- Carries the vertical elbow spindle of a lifting arm in two taper roller bearings.
- Datum: spindle axis; heights from the elbow's reference plane.
- Upper bearing 30212: cup 110 outside, 19 wide, back face at +59, facing down. Lower 30210: cup 90 outside, 17 wide, back face at -30, facing up.
- Seals: 75 x 110 x 10 with its outer face at +95; 65 x 90 x 10 at -62. The upper lip faces in and holds the grease; the lower faces out and lets spent grease past.
- A brake disc's screw heads turn above +96.
- Two 20 thick steel shelves, undersides at +20 and -20, hold the part from behind and will be cut to its outside.
- A sheet cover is screwed on at the front at -40, and 45 degrees to either side at +81.5.
- Load: 4.1 kN m bending, 2.3 kN down.
- Dusty; must be regreasable. 60 a year.

Everything here lies round one axis, so the part is turned from S355 hollow bar, which also welds well to the shelves. Welding would pull finished seats out of line, so both are ground afterwards in one setting.

The cups rest back to back on inner shoulders 89 apart. Their contact lines then meet the axis about 130 mm apart, and the moment becomes 4.1 / 0.13 = 32 kN on each bearing.

The outside is 128, leaving 9 mm round the upper cup and 19 round the lower. Each seal shares its bearing's bore, so one diameter is ground at each end. Between the seats the bore steps from 98 to 80, which leaves shoulders of 6 and 5 mm.

The front cover thread is blind, as it lies over the lower seat. The upper two break through between cup and seal, where they touch neither. An M6 grease nipple hole enters at -22, above the lower bearing. From there grease can leave only through the lower bearing and its seal, so with that hole alone the upper bearing would get no fresh grease. A second M6 nipple hole therefore enters at +81.5, on the side opposite the first. It lies in the 7 mm between upper cup and seal, so the grease must go down through the bearing. The cover's designer is asked for a 16 hole over it, to let the grease gun in.

The model, in CadQuery:

```python
"""Elbow housing."""

import cadquery as cq

PRESS = 0.04
PITCH = {3: 0.5, 4: 0.7, 5: 0.8, 6: 1, 8: 1.25, 10: 1.5, 12: 1.75, 16: 2, 20: 2.5}
TAPER = {30216: (80, 140, 28.25, 26, 22), 30212: (60, 110, 23.75, 22, 19), 30210: (50, 90, 21.75, 20, 17), 32008: (40, 68, 19, 19, 14.5)}
ELBOW_D = 128
ELBOW_TOP = 95
ELBOW_BOTTOM = -62
ELBOW_BORE = 80
ELBOW_SEATS = (59, -30)
ELBOW_NIPPLE_Z = -22
ELBOW_TOP_NIPPLE_Z = 81.5  # between the upper cup and its seal
COVER_SCREWS = [(0, -40), (-45, 81.5), (45, 81.5)]


def rod(d, z0, z1):
    return cq.Workplane("XY", origin=(0, 0, z0)).circle(d / 2).extrude(z1 - z0)


def drilled(d, depth):
    """A blind hole down from z = 0, with the drill's point."""
    return (
        cq.Workplane("XZ")
        .polyline([(0, 0), (d / 2, 0), (d / 2, -depth), (0, -depth - 0.3 * d)])
        .close()
        .revolve(360, (0, 0), (0, 1))
    )


def tapped(d, depth):
    return drilled(d - PITCH[d], depth + 3 * PITCH[d]).union(rod(d, -depth, 0))


def cover_fix(hole, angle, z):
    """A hole turned to go in from the side of the housing."""
    return (
        hole.rotate((0, 0, 0), (0, 1, 0), -90)
        .translate((-ELBOW_D / 2, 0, z))
        .rotate((0, 0, 0), (0, 0, 1), angle)
    )


upper, lower = TAPER[30212][1] - PRESS, TAPER[30210][1] - PRESS
housing = (
    cq.Workplane("XZ")
    .polyline([
        (lower / 2, ELBOW_BOTTOM),
        (ELBOW_D / 2, ELBOW_BOTTOM),
        (ELBOW_D / 2, ELBOW_TOP),
        (upper / 2, ELBOW_TOP),
        (upper / 2, ELBOW_SEATS[0]),
        (98 / 2, ELBOW_SEATS[0]),
        (98 / 2, ELBOW_SEATS[0] - 40),
        (ELBOW_BORE / 2, ELBOW_SEATS[0] - 49),
        (ELBOW_BORE / 2, ELBOW_SEATS[1]),
        (lower / 2, ELBOW_SEATS[1]),
    ])
    .close()
    .revolve(360, (0, 0), (0, 1))
    .faces("<Z or >Z")
    .edges()
    .chamfer(1)
)

housing = housing.cut(cover_fix(tapped(5, 10), *COVER_SCREWS[0]))
for angle, z in COVER_SCREWS[1:]:
    housing = housing.cut(cover_fix(rod(5, -12, 0), angle, z))

# M6 for the grease nipples, one for each bearing
housing = housing.cut(cq.Workplane("XZ", origin=(0, 0, ELBOW_NIPPLE_Z)).circle(6 / 2).extrude(-ELBOW_D))
housing = housing.cut(cq.Workplane("XZ", origin=(0, 0, ELBOW_TOP_NIPPLE_Z)).circle(6 / 2).extrude(ELBOW_D))

result = housing
```
